Between a motor coil and the end face of its steel tooth goes this part, one at each end of twelve teeth, so 480,000 a year. With the tooth along x from the motor's axis and the stack's end at z = 0, the tooth is 10.5 mm wide from radius 42.5 to 51, the yoke behind it has a hole 1.6 mm radially by 4 mm at radius 56.2, the rotor turns at radius 39.9, and neighbouring teeth follow every 30 degrees. It guides 42 turns of 0.95 mm wire wound under tension and, at one end of the stack only, holds two knurled 1.2 mm solder pins 8 mm apart at radius 52.4, and carries a circuit board at z = 11.5; the winding reaches about 112 C, and the pins are soldered in place.

Wire under tension pulls this part onto the tooth, but before winding it has to stay there alone. A peg 3 mm long and 0.04 mm oversize grips the hole in the yoke.

Glass-filled PBT, moulded, insulates, stands the winding's heat and is flame-retardant. The wire crosses a saddle 3.5 mm high with edges rounded to 1 mm, so the enamel isn't bent over a sharp steel corner. The saddle is hollow underneath, with 1.6 mm walls, so that it cools evenly in the mould.

Cheeks 10 mm high keep the turns between them. The inner one is 1.8 mm thick at its foot. The outer one is 2.8, because it holds the pins: after draft, a 1.2 mm pin leaves 0.7 mm of plastic on each side. The pin holes are 3.6 mm deep and 0.01 mm undersize; that is less than a moulding's tolerance, so it is the knurl that grips. A stud 1.5 mm high between them sets the board at 11.5 mm. Ends without pins take the same part, which saves a mould.

CAD program (FreeCAD, mm):

```python
"""Insulator. A tooth's end cap, held by a peg in the yoke; the tooth lies along +x and its end face at z = 0."""

import FreeCAD as App
import Part
from FreeCAD import Vector
from math import radians, tan

TEETH = 12
TOOTH_W = 10.5
SHOE_R = 42.5
YOKE_R = 51
PEG_R, PEG_T, PEG_W, PEG_L, PEG_PRESS, PEG_FOOT_T = 56.2, 1.6, 4, 3, 0.04, 1.2
COIL_GAP = 0.55
SADDLE_H, SADDLE_R, SADDLE_WALL, CHEEK_H, INNER_CHEEK_T, OUTER_CHEEK_T, STANDOFF_D, STANDOFF_H = 3.5, 1, 1.6, 10, 1.8, 2.8, 2, 1.5
PIN_HOLE = 1.19
PIN_IN = 3.6
PIN_SPAN = 8
PIN_R = YOKE_R + OUTER_CHEEK_T / 2  # the middle of the outer cheek; the pins' soldered ends stay 3.2 clear of the aluminium shield that closes the motor's rear


def lean(height, draft):
    return height * tan(radians(draft))


def outline(corners, inset=0, z=0):
    """A closed wire through convex, counterclockwise corners (x, y), moved inward by inset."""
    points = [Vector(x, y, z) for x, y in corners]
    inward = [Vector(0, 0, 1).cross(b - a).normalize() for a, b in zip(points, points[1:] + points[:1])]
    moved = []
    for i, point in enumerate(points):
        n1, n2 = inward[i - 1], inward[i]
        moved.append(point + (n1 + n2) * (inset / (1 + n1.dot(n2))))
    return Part.makePolygon(moved + moved[:1])


def drafted(corners, height, draft):
    """The outline, extruded up from z = 0, narrowing by the draft."""
    return Part.makeLoft([outline(corners), outline(corners, lean(height, draft), height)], True, True)


def rounded(x1, x2, width, corner, z):
    """A rectangular wire with round corners, centred on the x axis."""
    y = width / 2
    up = Vector(0, 0, 1)
    return Part.Wire([
        Part.makeLine(Vector(x1 + corner, -y, z), Vector(x2 - corner, -y, z)),
        Part.makeCircle(corner, Vector(x2 - corner, -y + corner, z), up, 270, 360),
        Part.makeLine(Vector(x2, -y + corner, z), Vector(x2, y - corner, z)),
        Part.makeCircle(corner, Vector(x2 - corner, y - corner, z), up, 0, 90),
        Part.makeLine(Vector(x2 - corner, y, z), Vector(x1 + corner, y, z)),
        Part.makeCircle(corner, Vector(x1 + corner, y - corner, z), up, 90, 180),
        Part.makeLine(Vector(x1, y - corner, z), Vector(x1, -y + corner, z)),
        Part.makeCircle(corner, Vector(x1 + corner, -y + corner, z), up, 180, 270),
    ])


def drafted_bar(radius, length, width, corner, height, draft):
    """A radial bar that starts at that radius, narrowing upward by the draft."""
    d = lean(height, draft)
    lower = rounded(radius, radius + length, width, corner, 0)
    upper = rounded(radius + d, radius + length - d, width - 2 * d, corner - d, height)
    return Part.makeLoft([lower, upper], True, True)


PITCH = 360 / TEETH


def slot_edge(radius, gap):
    """How far from a tooth's middle a piece may reach at that radius, if it stays gap short of the slot's middle."""
    return radius * tan(radians(PITCH / 2)) - gap


PIN_SPOTS = [(PIN_R, -PIN_SPAN / 2), (PIN_R, PIN_SPAN / 2)]

edge = lambda radius, side=1: (radius, side * slot_edge(radius, COIL_GAP))
front, back, heel = SHOE_R - INNER_CHEEK_T, YOKE_R + OUTER_CHEEK_T, PIN_SPAN / 2 + OUTER_CHEEK_T

inner_cheek = drafted([edge(front, -1), edge(SHOE_R, -1), edge(SHOE_R), edge(front)], CHEEK_H, 1)
outer_cheek = drafted([edge(YOKE_R, -1), edge(YOKE_R + 1.2, -1), (back, -heel), (back, heel), edge(YOKE_R + 1.2), edge(YOKE_R)], CHEEK_H, 0.6)

crest = TOOTH_W / 2 - lean(SADDLE_H, 0.6)
x = SHOE_R - 0.5
profile = Part.makePolygon([
    Vector(x, -TOOTH_W / 2, 0),
    Vector(x, TOOTH_W / 2, 0),
    Vector(x, crest, SADDLE_H),
    Vector(x, -crest, SADDLE_H),
    Vector(x, -TOOTH_W / 2, 0),
])
saddle = Part.Face(profile).extrude(Vector(YOKE_R - SHOE_R + 1, 0, 0))
crest_edges = [e for e in saddle.Edges if abs(e.CenterOfMass.z - SADDLE_H) < 1e-4 and abs(e.CenterOfMass.y) > 1]
saddle = saddle.makeFillet(SADDLE_R, crest_edges)

insulator = inner_cheek.multiFuse([outer_cheek, saddle])
insulator = insulator.cut(drafted_bar(SHOE_R, YOKE_R - SHOE_R, TOOTH_W - 2 * SADDLE_WALL, 1, SADDLE_H - SADDLE_WALL, 2))

foot = drafted_bar(PIN_R, PEG_R + PEG_T / 2 + 0.4 - PIN_R, PEG_W + 2, 0.5, PEG_FOOT_T, 2)
peg_t, peg_w = PEG_T + PEG_PRESS, PEG_W + PEG_PRESS
peg = Part.makeBox(peg_t, peg_w, PEG_L, Vector(PEG_R - peg_t / 2, -peg_w / 2, -PEG_L))
peg = peg.makeChamfer(0.4, [e for e in peg.Edges if abs(e.CenterOfMass.z + PEG_L) < 1e-4])

# the link board rests on this
standoff = Part.makeCone(STANDOFF_D / 2, STANDOFF_D / 2 - 0.1, STANDOFF_H, Vector(PIN_R, 0, CHEEK_H))

insulator = insulator.multiFuse([foot, peg, standoff])
for px, py in PIN_SPOTS:
    insulator = insulator.cut(Part.makeCylinder(PIN_HOLE / 2, PIN_IN, Vector(px, py, CHEEK_H - PIN_IN)))

result = insulator.removeSplitter()
Part.show(result)
```
